A cart's front rail hangs on a steel tongue, 200 mm wide, bent down from the frame's top plate. Leaning on the rail pushes the tongue's lower edge inward. One piece on each side must prop it against a front post.

Sizes are from the cart's middle plane, the lift's axis and the floor.

- The post's inner face is 182.5 mm from the middle plane. The piece starts there, 118 mm in front of the lift's axis.
- The tongue's back face is 194 mm in front of the axis at a height of 894 mm. It leans 11.5°, with its top to the rear, and ends at 867 mm.
- The top plate's underside is at 952 mm; the inside of the bend has a 3 mm radius.
- The load is 200 N downward, 325 mm in front of the axis.
- The same piece must serve left and right; 40 a year.

The rail's load turns the tongue about its bend with 200 N x 142 mm = 28 N m. Over the 77 mm between the top plate and the prop's lower corner that is 370 N, or 185 N a side.

The post stands outside the tongue, so the prop runs slantwise, at 38° to the cart's width, and reaches the tongue just inside its edge. Along the sheet the force is 185 / sin 38° = 300 N. That is about 1 MPa in 3 mm S235, so the piece is there for stiffness.

It is a flat laser-cut sheet, 85 mm high at the post. Its front edge follows the tongue's lean, and is 108 mm from the post at the top and 130 mm at the bottom. The upper front corner is cut off by 8 mm to clear the bend. A flat sheet can be turned over, so one outline serves both sides. It is welded to post and tongue.

CAD program (CadQuery, mm):

```python
"""Rail gusset."""

import math
import cadquery as cq

BELLY = 400                                              # height of the cabinet's fullest section
FRONT_Y = -260
FRONT_UP_R = 2500
TOP_Z = 952
TOP_T = 3
FRONT_MOUNT_Z = 897
BOSS_LONG = 14
RAIL_GUSSET_Y, RAIL_GUSSET_TURN, RAIL_GUSSET_LOW = -118, 38, 875


def sin(degrees):
    return math.sin(math.radians(degrees))


def cos(degrees):
    return math.cos(math.radians(degrees))


def wall_mount(apex, radius, z, out):
    """A frame on the middle of the front (out = -1) or rear wall: y up along it, z out of it."""
    lean = math.degrees(math.asin((z - BELLY) / radius))
    normal = cq.Vector(0, out * cos(lean), sin(lean))
    origin = cq.Vector(0, apex - out * radius * (1 - cos(lean)), z) + normal
    return cq.Plane(origin, xDir=(-out, 0, 0), normal=normal)


FRONT_MOUNT = wall_mount(FRONT_Y, FRONT_UP_R, FRONT_MOUNT_Z, -1)


def make_rail_gusset():
    """Ties the top plate's front tongue, which carries the rail, to a front post.
    Drawn flat: x runs along the sheet from the post's inner face, and y is the height above the floor."""
    back = FRONT_MOUNT.toWorldCoords((0, 0, -BOSS_LONG - TOP_T))
    normal = FRONT_MOUNT.zDir

    def edge(z):
        return ((RAIL_GUSSET_Y - back.y + (z - back.z) * normal.z / normal.y) / sin(RAIL_GUSSET_TURN), z)

    return (
        cq.Workplane("XY")
        .polyline([
            (0, TOP_Z),
            (0, RAIL_GUSSET_LOW - 8),
            edge(RAIL_GUSSET_LOW),
            edge(TOP_Z - 8),
            (edge(TOP_Z)[0] - 8, TOP_Z),
        ])
        .close()
        .extrude(TOP_T)
    )


result = make_rail_gusset()
```
